- This part holds a camera cage down on a quadcopter's deck, from underneath.
- Datum: its own middle, on the deck's underside.
- The deck is 2 mm thick, with 3.4 mm holes 5 mm to each side of the datum.
- The cage's two lugs come down through the deck. Each is 2 mm thick, their inner faces are 36 mm apart, and each has a 3.4 mm hole 3.2 mm below the deck.
- Screws are M3 x 8 throughout, with 0.5 mm washers on the deck only.
- In a 1.5 m drop on hard ground the 39 g camera stops within about 3 mm and pulls the cage with about 190 N.
- 400 a year, used outdoors in dry weather.

It needs a flat side against the deck and a thread in each end, so I start from 1/4 inch square aluminium bar. Its centre then lies 3.2 mm below the deck, in line with the lugs. Faced to 36 mm, it fills the space between them. The ends are turned to a 5.8 mm face with a 30° lead-in, so the lugs slide over them.

Each end is tapped M3 for 7.5 mm; a screw enters 6 mm. Two M3 holes run across, 5 mm from the middle. There the deck screws enter 8 - 0.5 - 2 = 5.5 mm and stay inside the 6.35 mm bar. The end drillings stop about 1.2 mm short of the cross holes. The 190 N pull puts about 95 N across each lug's screw, or 19 N/mm² on its 5 mm² section, which is slight for M3. The bar is anodised black.

CAD program (CadQuery, mm):

```python
"""Cage cleat."""

import math
import cadquery as cq

SPACER_THREAD, SPACER_DRILL, M3_CORE = 7.5, 9.5, 2.5
SQUARE_BAR, BAR_FACE_D, BAR_LEAD_ANGLE = 6.35, 5.8, 30  # 1/4 inch bar with a turned lead-in at each end
CAGE_INSIDE = 36
CLEAT_SCREW_X = 5
ON_BASE = (True, True, False)


def tan(angle):
    return math.tan(math.radians(angle))


def end_holes(length):
    """An M3 hole in each end of a bar that stands on z = 0."""
    point = M3_CORE / 2 / tan(59)
    return (
        cq.Workplane("XZ")
        .polyline([(0, 0), (1.7, 0), (1.5, 0.2), (1.5, SPACER_THREAD), (M3_CORE / 2, SPACER_THREAD), (M3_CORE / 2, SPACER_DRILL), (0, SPACER_DRILL + point)])
        .close()
        .revolve(360, (0, 0, 0), (0, 1, 0))
        .mirror("XY", (0, 0, length / 2), union=True)
    )


def square_bar(length, screws_from_middle):
    """It stands on z = 0; two M3 holes run through it from the face at -y, which lies toward the deck."""
    cone = (SQUARE_BAR - BAR_FACE_D / 2) * tan(BAR_LEAD_ANGLE)
    turned = (
        cq.Workplane("XZ")
        .polyline([(0, 0), (BAR_FACE_D / 2, 0), (SQUARE_BAR, cone), (SQUARE_BAR, length - cone), (BAR_FACE_D / 2, length), (0, length)])
        .close()
        .revolve(360, (0, 0, 0), (0, 1, 0))
    )
    return (
        cq.Workplane("XY")
        .box(SQUARE_BAR, SQUARE_BAR, length, centered=ON_BASE)
        .intersect(turned)
        .copyWorkplane(cq.Workplane("XZ", origin=(0, -SQUARE_BAR / 2, 0)))
        .pushPoints([(0, length / 2 + side * screws_from_middle) for side in (-1, 1)])
        .cskHole(3, 3.4, 90)
    )


result = square_bar(CAGE_INSIDE, CLEAT_SCREW_X).cut(end_holes(CAGE_INSIDE))
```
